At each end of a toy wagon a beam carries two round buffers and the pivot of a magnetic coupler. Datum: the pivot axis at the deck's underside, x outward. Deck stud places lie at x = -8 and 0, y = ±4 and ±12. Behind x = -4.1 the running gear leaves 3.2 mm of height, and wheels stand outside y = ±16.7. The coupler's eye is 5.2 mm across and 7.2 mm high, with an arm as wide, and swings 25 degrees each way on a 1.6 mm pin, 10.6 mm between its 3 mm wide ends. The coupler reaches x = 16.8; swung, it reaches y = 10.3 at x = 8.8. Loads are 10 N on one buffer, 5 N on the coupler and 90 N in the safety test. Beam and coupler come off the deck together and must not fit wholly into the small-parts cylinder, 31.7 mm across and, with its slanting floor, 25.4 to 57.1 mm deep. 400,000 a year, two per wagon.

Size is a safety matter here. Two rows of studs, the rear one on a 2 mm plate that slips over the running gear, make beam and coupler 28.7 mm deep. Buffers 40 mm apart with 12 mm heads make them 52 mm wide, and clear the swung coupler by 3.7 mm. On end in the cylinder, the lower head stands at least 16.8 - 8.8 = 8 mm from the deepest side, over at most 57.1 - 8 = 49.1 mm of depth, so the upper head sticks out.

A broken buffer would undo that, so each hollow stem is tied in by a 4 mm web, an end rib and a cross rib. A 10 N knock gives 10 x 4.1 / (4 x 4.9² / 6) = 2.6 N/mm² in the web. The 90 N pull, and the fit in the cylinder at every tilt, are still to be tested on samples.

The eye sits in a pocket 7.6 mm high, with a round back 0.3 mm clear that lines it up for the pin. Its cheeks flare to stop the arm at 25 degrees. Recesses take the pin's ends, with floors 10.2 mm apart, so the pin stays loose.

It is moulded in ABS, with one slide for the stems' bores and one for the pocket. Web and shelf may sink.

The model, in FreeCAD:

```python
"""Buffer beam. Origin on the coupler's pivot, in the top face; the buffers point along +x."""

import FreeCAD as App
import Part
from FreeCAD import Vector
from math import asin, cos, radians, sin, tan

PITCH = 8
GAP = 0.2
SOCKET = 4.8
STUD_GRIP = 0.02  # on the diameter: about 2 N a stud, so that a child can pry the pieces apart
STUD_D, STUD_H = SOCKET + STUD_GRIP, 1.7
DRAFT = 0.5
EASE = 0.2
ROUND = 0.3
TOP_X = -PITCH / 2  # the middle of the beam's top, from the pivot under its outer row
BEAM_STUDS = (2, 4)
BEAM_T, BEAM_CORNER = 2, 2.5
APRON_H, APRON_T = 14.8, 1.5
BUFFER_Y, BUFFER_DROP, BUFFER_D, STEM_D = 20, 6.6, 12, 5.4
HEAD_X, HEAD_RIM, HEAD_DOME = 6, 1.2, 1.6
STEM_BORE, RIB_H, WEB_T = 3, 9.6, 4
CHEEK_X, POCKET_H, SHELF_T = 3.5, 7.6, 1.7
SWING = 25
EYE_D = 5.2
CRADLE_GAP = 0.3
HINGE_D = 1.6
HINGE_SPAN = 10.2
WASHER_D = 3
RIVET_HEAD_H = 0.5
RIVET_HOLE = HINGE_D + 0.1
RIVET_RECESS = WASHER_D + GAP


def span(studs):
    return studs * PITCH - GAP


def studs(nx, ny, z, x=0):
    stud = Part.makeCylinder(STUD_D / 2, STUD_H)
    stud = stud.makeFillet(EASE, [e for e in stud.Edges if e.CenterOfMass.z > STUD_H - 1e-4])
    return [
        stud.translated(Vector(x + (i - (nx - 1) / 2) * PITCH, (j - (ny - 1) / 2) * PITCH, z))
        for i in range(nx)
        for j in range(ny)
    ]


def rect(x1, y1, x2, y2):
    return [(x1, y1), (x2, y1), (x2, y2), (x1, y2)]


def drafted(corners, depth):
    """Body hanging from the beam's underside, narrowed by the draft. Corners are convex and counterclockwise."""
    inset = depth * tan(radians(DRAFT))
    top = [Vector(x, y, -BEAM_T) for x, y in corners]
    following = top[1:] + top[:1]
    bottom = []
    for i, p in enumerate(top):
        u = (p - top[i - 1]).normalize()
        v = (following[i] - p).normalize()
        bottom.append(p + (v - u) * (inset / u.cross(v).z) + Vector(0, 0, -depth))
    outlines = [top, bottom]
    for i in range(len(top)):
        outlines.append([top[i - 1], top[i], bottom[i], bottom[i - 1]])
    faces = [Part.Face(Part.makePolygon(points + points[:1])) for points in outlines]
    return Part.makeSolid(Part.makeShell(faces))


CHEEK_Y = (EYE_D / 2 + CHEEK_X * sin(radians(SWING))) / cos(radians(SWING))  # the cheeks end the coupler's swing


def beam_pocket():
    """The room for the coupler's eye: a round back that locates it, and cheeks that flare by the swing."""
    seat = EYE_D / 2 + CRADLE_GAP
    x, y = -seat * sin(radians(SWING)), seat * cos(radians(SWING))
    cheeks = [
        Vector(x, -y, -BEAM_T),
        Vector(CHEEK_X, -CHEEK_Y, -BEAM_T),
        Vector(CHEEK_X, CHEEK_Y, -BEAM_T),
        Vector(x, y, -BEAM_T),
    ]
    round_back = Part.Arc(cheeks[-1], Vector(-seat, 0, -BEAM_T), cheeks[0]).toShape()
    outline = Part.Wire(Part.makePolygon(cheeks).Edges + [round_back])
    room = Part.Face(outline).extrude(Vector(0, 0, -POCKET_H))

    # floor and ceiling close in towards the back
    inset = PITCH * tan(radians(DRAFT))
    low, high = -BEAM_T - POCKET_H, -BEAM_T
    profile = [
        Vector(CHEEK_X, -2 * CHEEK_Y, low),
        Vector(CHEEK_X, -2 * CHEEK_Y, high),
        Vector(CHEEK_X - PITCH, -2 * CHEEK_Y, high - inset),
        Vector(CHEEK_X - PITCH, -2 * CHEEK_Y, low + inset),
    ]
    wedge = Part.Face(Part.makePolygon(profile + profile[:1])).extrude(Vector(0, 4 * CHEEK_Y, 0))
    return room.common(wedge)


def rivet_seat():
    """Hole for a hinge pin, along z about its middle, with recesses for head and washer."""
    hole = Part.makeCylinder(RIVET_HOLE / 2, HINGE_SPAN, Vector(0, 0, -HINGE_SPAN / 2))
    recess = Part.makeCylinder(RIVET_RECESS / 2, 2 * RIVET_HEAD_H, Vector(0, 0, HINGE_SPAN / 2))
    return hole.multiFuse([recess, recess.mirror(Vector(0, 0, 0), Vector(0, 0, 1))])


back, half = -span(1) / 2, span(BEAM_STUDS[1]) / 2
rib_l, box_y = span(1) - BEAM_CORNER, CHEEK_Y + APRON_T
box_back = box_y - (CHEEK_X - back) * tan(radians(SWING))

rim = HEAD_X + HEAD_RIM
dome_r = ((BUFFER_D / 2) ** 2 + HEAD_DOME**2) / (2 * HEAD_DOME)
dome_mid = asin(BUFFER_D / 2 / dome_r) / 2
profile = [
    Vector(rim + HEAD_DOME, 0, 0),
    Vector(HEAD_X, 0, 0),
    Vector(HEAD_X, STEM_BORE / 2 - EASE, 0),
    Vector(back, STEM_BORE / 2, 0),
    Vector(back, STEM_D / 2, 0),
    Vector(HEAD_X, STEM_D / 2, 0),
    Vector(HEAD_X + EASE, BUFFER_D / 2, 0),
    Vector(rim, BUFFER_D / 2, 0),
]
dome = Part.Arc(
    profile[-1],
    Vector(rim + HEAD_DOME - dome_r * (1 - cos(dome_mid)), dome_r * sin(dome_mid), 0),
    profile[0],
).toShape()
buffer = Part.Face(Part.Wire(Part.makePolygon(profile).Edges + [dome])).revolve(
    Vector(0, 0, 0), Vector(1, 0, 0), 360
)
buffer = buffer.makeFillet(
    ROUND,
    [
        e
        for e in buffer.Edges
        if not e.Degenerated and isinstance(e.Curve, Part.Circle) and abs(e.Curve.Radius - BUFFER_D / 2) < 1e-4
    ],
)

# end rib, and a cross rib to the coupler's box that braces the buffer's root
end_rib = drafted(rect(back, half - APRON_T, back + rib_l, half), RIB_H - BEAM_T)
cross_rib = drafted(rect(back + rib_l - APRON_T, EYE_D / 2, back + rib_l, half), RIB_H - BEAM_T)

# web from the rib to the buffer's stem
web = Part.makeBox(
    rib_l - 2 * EASE,
    BUFFER_Y - STEM_BORE / 2 - half + APRON_T / 2 - EASE,
    WEB_T,
    Vector(back + EASE, half - APRON_T / 2, -BUFFER_DROP - WEB_T / 2),
)

# wing
wing_r = STEM_D / 2 + EASE
inner_y = BUFFER_Y - PITCH
a = Vector(back, inner_y, -BUFFER_DROP - wing_r)
b = Vector(back, BUFFER_Y, -BUFFER_DROP - wing_r)
c = Vector(back, BUFFER_Y, -BUFFER_DROP + wing_r)
d = Vector(back, inner_y, -BUFFER_DROP + wing_r)
slot = Part.Wire(
    [
        Part.LineSegment(a, b).toShape(),
        Part.Arc(b, Vector(back, BUFFER_Y + wing_r, -BUFFER_DROP), c).toShape(),
        Part.LineSegment(c, d).toShape(),
        Part.Arc(d, Vector(back, inner_y - wing_r, -BUFFER_DROP), a).toShape(),
    ]
)
wing = Part.Face(slot).extrude(Vector(APRON_T - EASE, 0, 0))
wing = wing.cut(
    Part.makeCylinder(STEM_BORE / 2 + EASE, APRON_T, Vector(back, BUFFER_Y, -BUFFER_DROP), Vector(1, 0, 0))
)

side = (
    end_rib.fuse(cross_rib)
    .fuse(web)
    .fuse(wing)
    .fuse(buffer.translated(Vector(0, BUFFER_Y, -BUFFER_DROP)))
    .removeSplitter()
)

# apron
apron = drafted(rect(back, -half, back + APRON_T, half), APRON_H - BEAM_T)

# box round the coupler's eye
box = drafted(
    [(back, -box_back), (CHEEK_X, -box_y), (CHEEK_X, box_y), (back, box_back)],
    POCKET_H + SHELF_T,
)

beam_l, beam_w = span(BEAM_STUDS[0]), span(BEAM_STUDS[1])
beam = Part.makeBox(beam_l, beam_w, BEAM_T, Vector(TOP_X - beam_l / 2, -beam_w / 2, -BEAM_T))
beam = beam.makeFillet(
    BEAM_CORNER,
    [e for e in beam.Edges if e.CenterOfMass.x > TOP_X + 1 and abs(e.CenterOfMass.z + BEAM_T / 2) < 1e-4],
)

result = (
    side.fuse(side.mirror(Vector(0, 0, 0), Vector(0, 1, 0)))
    .fuse(apron)
    .fuse(box)
    .fuse(beam)
    .removeSplitter()
    .multiFuse(studs(*BEAM_STUDS, 0, TOP_X))
    .cut(beam_pocket())
    .cut(rivet_seat().translated(Vector(0, 0, -BEAM_T - POCKET_H / 2)))
    .removeSplitter()
)
Part.show(result)
```
